Design the deck plate that covers one side of a rail cart, over its main girder. Measure across from the cart's centreline and along from its middle.

The plate reaches from 445 mm, where it meets the middle deck and the hatch covers, out to the cart's side at 1,100 mm, and to both ends at ±2,250 mm. The frame below is level at 640 mm above the rail, and the plates beside it have their tops at 650 mm.

The girder's flange supports it from 656 to 846 mm, a side channel from 1,030 mm and, inboard, hatch ledges and cross beams with gaps of 570 mm at most. The payload presses with 20 kPa.

Two M24 lifting sockets sit in the girder at 751 mm across and ±1,200 mm along. They are welded in solid, and are drilled and tapped through the finished deck. Hoist ring threads of 24 mm must reach them square, after all welding. 120 a year, for both sides.

The level of frame and neighbours leaves 10 mm, so this is 10 mm S235 plate. Its widest span is the 570 mm between cross beams. There 20 kPa bends it to 0.02 x 570² / 8 / 16.7 = 49 MPa, so it needs no stiffeners of its own.

I make it in one piece, 4,500 x 655 mm, cut by laser. A joint along the way would add a seam to weld and grind flush in the loading surface.

The lifting holes are 26 mm, which clears an M24 thread by 1 mm all round. They are not cut with the outline, because welding a plate this long would shift them off the sockets. They are drilled afterwards, in one set-up with the sockets' own threads, which keeps the two in line, and their rims get a 0.5 mm chamfer.

Being symmetrical end to end, the plate fits the left side when turned round. Its upper edges are chamfered 0.5 mm as well.

The part in build123d (millimetres):

```python
"""Side deck. X runs along the cart from its middle, Y toward the cart's centreline from 772.5 mm out, and Z up from the plate's underside."""

from build123d import *

DECK_L = 4500
DECK_W = 2200
DECK_T = 10
SEAM_X = 445
EDGE_BREAK = 0.5  # chamfer on the plates' cut edges that a hand meets
GAUGE, FLANGE_PLAY = 1435, 13  # standard-gauge rail
WHEEL_W = 130
FLANGE_T = 25
KNEE_Y = 1200
LIFT_THREAD = 24
CLEAR = {3: 3.2, 5: 5.5, 6: 6.6, 8: 9, 10: 11, 12: 13.5, 16: 17.5, 20: 22, 24: 26}
WHEEL_X = (GAUGE - FLANGE_PLAY) / 2 - FLANGE_T + WHEEL_W / 2
LOW = (Align.CENTER, Align.CENTER, Align.MIN)
BOTH = (-1, 1)


def break_edges(plate, under=True, where=lambda x, y, z: True):
    """Chamfers a flat plate's outline on top and underneath, or those edges of it that welding leaves free."""
    faces = plate.faces().sort_by(Axis.Z)
    chamfer([edge for face in (faces[-1], faces[0])[:1 + under] for edge in face.outer_wire().edges() if where(*edge.center())], EDGE_BREAK)


def at_height(points, z):
    return [(x, y, z) for x, y in points]


DECK_HOLES = [(e * KNEE_Y, (DECK_W / 2 + SEAM_X) / 2 - WHEEL_X) for e in BOTH]

with BuildPart() as plate:
    Box(DECK_L, DECK_W / 2 - SEAM_X, DECK_T, align=LOW)
    with Locations(*at_height(DECK_HOLES, DECK_T)):  # drilled in line with the sockets after welding
        CounterSinkHole(CLEAR[LIFT_THREAD] / 2, CLEAR[LIFT_THREAD] / 2 + EDGE_BREAK, counter_sink_angle=90)
    break_edges(plate, under=False)

result = plate.part
```
